- Covers a pair of vehicle wheels and carries equipment: a 32 kg battery at one end of the vehicle, an upright electrics plate at the other.
- Datum: centreline, and the line through the two inner pillars, at pillar-top height.
- Pillars: 20 mm, with M5 threads, at (0, ±235) and (285, ±70).
- Electrics plate: M6 screws from above at 25 along and −180, 60 and 180 across.
- Battery: M6 screws from above at 45 and 225 along, ±190 across. It slides out along the shelf.
- Wheels below: 203 in diameter, 80 wide, centred at (190, ±224). They stand 15 mm under the pillar tops and can rise 10.
- Motor and sensor cables come up between the wheels, at the electrics end only.
- 120 a year, half for each end.

One pattern serves both ends, because the two sets of fixing holes don't collide. That leaves one flat part to stock.

It is laser-cut S235, 314 × 532 × 4 mm, which covers the wheels. Folded sides would stiffen it. Downward they meet the wheels' travel; upward they would clear the battery, whose feet end 205 mm from the centreline, but the flat plate is strong enough without them. Three cable openings of 100 × 90 leave 262 mm of width at mid-span. With the battery's 314 N taken there, 314 × 285 / 4 = 22 N·m gives 32 MPa.

The M5 pillar screws are countersunk flush, so the battery slides over them. Of the seven 8.7 mm holes, each shelf gets pressed-in M6 nuts in the three or four that its end uses, since 4 mm is too thin for the thread. The nuts hang below, clear of the risen wheels. The openings have 15 mm corners for an edge strip that protects the cables. Only the electrics end gets the strip: it stands 1.5 mm proud and would lift the battery.

The model, in CadQuery:

```python
"""Shelf."""

import cadquery as cq

RECESS_X = 648
WALL_T = 3
RAIL_HALF = RECESS_X - WALL_T
BAR_W = 30
BAR_X = RAIL_HALF - BAR_W / 2
SHELF_X0 = 330
SHELF_X1 = 644
SHELF_HALF = 266
SHELF_T = 4
PILLARS = [(345, -235), (345, 235), (BAR_X, -70), (BAR_X, 70)]
SHELF_PORTS, SHELF_PORT = [(450, -110), (450, 0), (450, 110)], (100, 90, 15)
BACK_X = 397
BACK_IN = 27
BACK_FOOT_YS = (-180, 60, 180)
BATTERY_X = 480
BATTERY_SCREWS = [(x, y) for x in (-90, 90) for y in (-190, 190)]
CLEAR = {3: 3.4, 4: 4.5, 5: 5.5, 6: 6.6, 8: 9, 10: 11, 12: 13.5}
SINK_D = {4: 8.96, 5: 11.2, 8: 17.92}
CLINCH_HOLE = {4: 5.4, 6: 8.7}


def make_shelf():
    """Covers a pair of wheels, and carries the backplate or the battery, which slides out over its flush screws.
    The solid's x = 0 is its inner edge, 15 before the line through the inner pillars, and z = 0 is the pillars' top.
    The constants' x counts from the middle of the vehicle."""
    port_x, port_y, port_r = SHELF_PORT
    ports = (
        cq.Workplane("XY", origin=(-SHELF_X0, 0, 0))
        .pushPoints(SHELF_PORTS)
        .rect(port_x, port_y)
        .extrude(SHELF_T)
        .edges("|Z")
        .fillet(port_r)
    )
    return (
        cq.Workplane("XY")
        .box(SHELF_X1 - SHELF_X0, 2 * SHELF_HALF, SHELF_T, centered=(False, True, False))
        .edges("|Z")
        .fillet(8)
        .cut(ports)
        .copyWorkplane(cq.Workplane("XY", origin=(-SHELF_X0, 0, SHELF_T)))
        .pushPoints([(BACK_X - BACK_IN, y) for y in BACK_FOOT_YS] + [(BATTERY_X + x, y) for x, y in BATTERY_SCREWS])
        .hole(CLINCH_HOLE[6])
        .copyWorkplane(cq.Workplane("XY", origin=(-SHELF_X0, 0, SHELF_T)))
        .pushPoints(PILLARS)
        .cskHole(CLEAR[5], SINK_D[5], 90)
    )


result = make_shelf()
```
